- Lets a lamp inside a keypad's hood light the keys below, and closes the opening against rain and fingers. 20,000 a year.
- Datum: the lamp's axis, z = 0 on the housing's inner seat, z forward.
- The opening is a notch 30 mm wide at the seat, narrowing 3° a side and 16 mm deep. Its lower plane is 9.6 mm below the axis at the seat and rises 6° forward.
- Two ribs, 6 mm wide at x = ±15.5, cross the notch's edges 3.7 mm above that plane at the seat and fall 2° forward.
- M3 tapped holes at (±15.5, 0).
- The bought lamp holder snaps into an 8 mm hole in a wall 2 mm thick.
- A hand may push up with 100 N, 8.5 mm forward of the seat.
- Sun and rain, -30 to +65 °C.

It must be clear and survive a shove, so polycarbonate suits better than brittle acrylic. Sun yellows and embrittles the plain kind, so it must be a UV-stabilised grade. It is injection moulded in one piece: a pane that fills the notch, and a 41 x 20 x 2 mm rear wall that takes the screws and the lamp holder.

The pane is a wedge, 3.6 mm thick at the wall and 1.4 mm at the front. Its lower face continues the hood's underside, and its taper releases it from the mould. A 0.5 mm gap at the sides and front is left for silicone.

The ribs back the pane 0.1 mm above it, so an upward push goes into the housing and not the screws. They are 25 mm apart. At the load the pane is 2.4 mm thick, and over its 15.5 mm length 100 N gives 625 / 15 = 42 MPa, against a yield of about 60 MPa.

The model, in FreeCAD:

```python
"""Lamp window. A wedge-shaped pane on a rear wall that is screwed to the housing and takes the lamp holder.
The brief's datum, the lamp's axis at the seat, is at (0, 52, 54.5) here."""

from math import radians, tan
import FreeCAD as App
import Part
from FreeCAD import Vector

WALL = 3
HOOD_DRAFT = 6
NOTCH_W = 30
NOTCH_FRONT = 70.5
FACE = 60
PLATE_T = 1.2
PLATE_HIGH = 42.5
PLATE_PLAY = 0.25
SEAL_GAP = 1.3
PLATE_BACK = FACE - PLATE_T
FLOOR = PLATE_BACK - SEAL_GAP
FLOOR_BACK = FLOOR - WALL
LAMP_Y = 52
HOLDER_D = 8
WINDOW_T = 2
PANE_T = 3.6
SEALANT = 0.5
WINDOW_SCREWS = [(x, LAMP_Y) for x in (-15.5, 15.5)]


def slope(degrees):
    return tan(radians(degrees))


def hood_y(z):
    """Height of the hood's underside."""
    return PLATE_HIGH + PLATE_PLAY + (z - FLOOR) * slope(HOOD_DRAFT)


def rectangle(width, y0, y1, z):
    """A rectangular wire at height z, centred on x = 0."""
    x = width / 2
    return Part.makePolygon([Vector(-x, y0, z), Vector(x, y0, z), Vector(x, y1, z), Vector(-x, y1, z), Vector(-x, y0, z)])


def lamp_notch(play, z0, thick, draft):
    """A wedge on the plane of the hood's underside, whose top falls by its draft: the notch, or with play the pane that fills it."""
    sections = []
    for z in (z0, NOTCH_FRONT - play):
        top = hood_y(z0) + thick - (z - z0) * slope(draft)
        width = NOTCH_W - 2 * play - 2 * (z - FLOOR_BACK) * slope(3)
        sections.append(rectangle(width, hood_y(z), top, z))
    return Part.makeLoft(sections, True, True)


def wall_section(z):
    """Outline of the rear wall, drafted by 2 degrees towards its back."""
    corner = 2
    middle = LAMP_Y - 3
    core = Part.Face(rectangle(NOTCH_W + 11 - 2 * corner, middle - 10 + corner, middle + 10 - corner, z))
    return core.makeOffset2D(corner - (FLOOR_BACK - z) * slope(2)).Faces[0].OuterWire


def hole(x, y, diameter):
    return Part.makeCylinder(diameter / 2, WINDOW_T + 2, Vector(x, y, FLOOR_BACK - WINDOW_T - 1))


wall = Part.makeLoft([wall_section(FLOOR_BACK - WINDOW_T), wall_section(FLOOR_BACK)], True, True)

window = wall.fuse(lamp_notch(SEALANT, FLOOR_BACK, PANE_T, 2))
window = window.cut(hole(0, LAMP_Y, HOLDER_D))
for x, y in WINDOW_SCREWS:
    window = window.cut(hole(x, y, 2 * 1.7))

result = window.removeSplitter()
Part.show(result)
```
